- Presses a riding heat sink onto a plug-in module with 5 to 20 N, and lightly onto the cage's roof when the port is empty.
- Positions in mm: x forward from the host connector's posts, y from the middle, z from the board.
- Cage walls: outer faces at y ±9.575. Each has two outward hooks, 2.5 wide, at x 5.1 and 25.2, with square ends facing down at z 6.2. Stops on the walls begin below z 5.15.
- Sink: base to y ±9.4, top at z 11.25. Two grooves cross it at x 7.2 and 23.1, 2.1 wide, floors at z 10.7. Above them the fins leave gaps of 2.7.
- The sink rises 0.3 on a module and must be free to rise 0.6.
- A light pipe passes over the middle at z 12.9.
- Goes on from above by hand; comes off with a thin blade. Stay within y ±11.5.
- −40 to 85 °C, 100 module swaps, 300,000 clips a year.

Force has to come from a long, thin spring in little height, so two crossbars span the sink between side rails. Each is 1.8 wide and dips to the middle of its groove. Free, it sits 0.35 mm below the groove's floor, which gives the preload: an estimated 7 N empty and 12 N on a module. Rising toward the rails, the bars leave the sink 0.7 mm of lift.

The strip is stainless 301, full hard, 0.25 thick, yield 965 MPa or more. At 3 N on each half bar and a 7.7 mm lever, the bending is 23 Nmm. If the rails take half, the stress is about 620 MPa; if they took none it would be 1,230. Set must be tested.

A progressive die makes the bends at radii of 1.0 mm, four thicknesses, or more.

Windows of 2.9 × 1.6 snap under the hooks. Each rail has two tabs to push on, and a middle tab that leans out 0.5 mm for the blade.

The model, in CadQuery:

```python
"""Clip."""

import math

import cadquery as cq

T = 0.25
CORNER_R = 0.125
PORT_W = 18.65
OUTER = PORT_W / 2 + T
CLIP_X, CLIP_HALF, CLIP_T, CLIP_R = 15.15, 12.85, 0.25, 1.0
RAIL_Z, RAIL_TOP, BAR_ROOT = 5.55, 9.1, 9.6
BAR_X, BAR_W, BAR_KNEE, BAR_FLAT, BAR_R = 7.95, 1.8, 7.9, 2.0, 2.0
PRELOAD = 0.35  # the free crossbars dip this far below the floor of their grooves
PUSH_X, NOTCH_W, NOTCH_Z = (2.5, 5.9), 0.6, 7.6
PUSH_TOP, BAR_PEAK = 10.8, 11.95
PRY_HALF, PRY_ROOT, PRY_Z, PRY_TOP, PRY_OUT = PUSH_X[0] - NOTCH_W, 7.9, 8.2, 9.4, 0.5  # the middle tab leans out, for the blade that frees the clip
CATCH_X = 10.05
CATCH_Z = 6.2
CATCH_WINDOW = (2.9, 1.6)
GROOVE_Z = 10.7
RAIL_Y, BAR_Z = OUTER + CLIP_T / 2, GROOVE_Z + CLIP_T / 2 - PRELOAD
HALF_BAR = [(BAR_FLAT, BAR_Z, BAR_R), (BAR_KNEE, BAR_PEAK, BAR_R), (RAIL_Y, BAR_PEAK, CLIP_R), (RAIL_Y, BAR_ROOT)]
PRY_SECTION = [(RAIL_Y, PRY_ROOT), (RAIL_Y, PRY_Z, CLIP_R), (RAIL_Y + PRY_OUT, PRY_TOP)]


def rounded(points, radius=CORNER_R):
    """Gives each corner that has no radius the die's usual one."""
    return [(*p, radius)[:3] for p in points]


def mirrored(points):
    """The same points on the other side of u = 0, in reverse order."""
    return [(-u, *rest) for u, *rest in reversed(points)]


def slot(u, v, du, dv):
    return rounded([(u - du / 2, v - dv / 2), (u + du / 2, v - dv / 2), (u + du / 2, v + dv / 2), (u - du / 2, v + dv / 2)])


RAIL_END = [(CLIP_HALF, RAIL_Z, 0.4), (CLIP_HALF, RAIL_TOP, 0.4), (BAR_X + BAR_W / 2, RAIL_TOP, 0.25), (BAR_X + BAR_W / 2, BAR_ROOT, 0)]
RAIL_MIDDLE = [(BAR_X - BAR_W / 2, BAR_ROOT, 0), (BAR_X - BAR_W / 2, RAIL_TOP, 0.25), (PUSH_X[1], RAIL_TOP, 0.25), (PUSH_X[1], PUSH_TOP, 0.3), (PUSH_X[0], PUSH_TOP, 0.3),
               (PUSH_X[0], NOTCH_Z, 0.25), (PRY_HALF, NOTCH_Z, 0.25), (PRY_HALF, PRY_ROOT, 0)]
RAIL_WINDOWS = [slot(end * CATCH_X, CATCH_Z + CATCH_WINDOW[1] / 2, *CATCH_WINDOW) for end in (-1, 1)]


def outline(work, points):
    """Draws a closed outline of (u, v, radius) corners on a workplane."""
    corners = [cq.Vector(*p[:2]) for p in points]
    arcs = []
    for i, (corner, (_, _, r)) in enumerate(zip(corners, points)):
        back = (corners[i - 1] - corner).normalized()
        ahead = (corners[(i + 1) % len(corners)] - corner).normalized()
        half_angle = back.getAngle(ahead) / 2
        reach = r / math.tan(half_angle)
        middle = corner + (back + ahead).normalized() * (r / math.sin(half_angle) - r)
        arcs.append((corner + back * reach, middle, corner + ahead * reach, r))

    first = arcs[0][2]
    work = work.moveTo(first.x, first.y)
    for start, middle, end, r in arcs[1:] + arcs[:1]:
        work = work.lineTo(start.x, start.y)
        if r:
            work = work.threePointArc(middle, end)
    return work.close()


def section(path, t=T):
    """Strip of thickness t along a middle line whose corners have inside radii."""
    points = [cq.Vector(*p[:2]) for p in path]
    along = [(b - a).normalized() for a, b in zip(points, points[1:])]
    left, right = [], []
    for p, point, d1, d2 in zip(path, points, along[:1] + along, along + along[-1:]):
        mitre = cq.Vector(-d1.y - d2.y, d1.x + d2.x) * (t / 2 / (1 + d1.dot(d2)))
        inside, outside = (p[2], p[2] + t) if len(p) == 3 else (0, 0)
        if d1.cross(d2).z < 0:
            inside, outside = outside, inside
        a, b = point + mitre, point - mitre
        left.append((a.x, a.y, inside))
        right.append((b.x, b.y, outside))
    return left + right[::-1]


def plate(work, shape, holes=(), t=T):
    """Extrudes an outline, less its holes, to both sides of a plane."""
    for points in (shape, *holes):
        work = outline(work, points)
    return work.extrude(t / 2, both=True)


half = RAIL_END + RAIL_MIDDLE
clip = cq.Workplane()
for side in (-1, 1):
    rail = plate(cq.Workplane("XZ", origin=(CLIP_X, side * RAIL_Y, 0)), half + mirrored(half), RAIL_WINDOWS, CLIP_T)
    bar = plate(cq.Workplane("YZ", origin=(CLIP_X + side * BAR_X, 0, 0)), section(mirrored(HALF_BAR) + HALF_BAR, CLIP_T), t=BAR_W)
    clip = clip.add(rail).add(bar)
for path in (PRY_SECTION, mirrored(PRY_SECTION)):
    clip = clip.add(plate(cq.Workplane("YZ", origin=(CLIP_X, 0, 0)), section(path, CLIP_T), t=2 * PRY_HALF))

result = clip.combine()
```
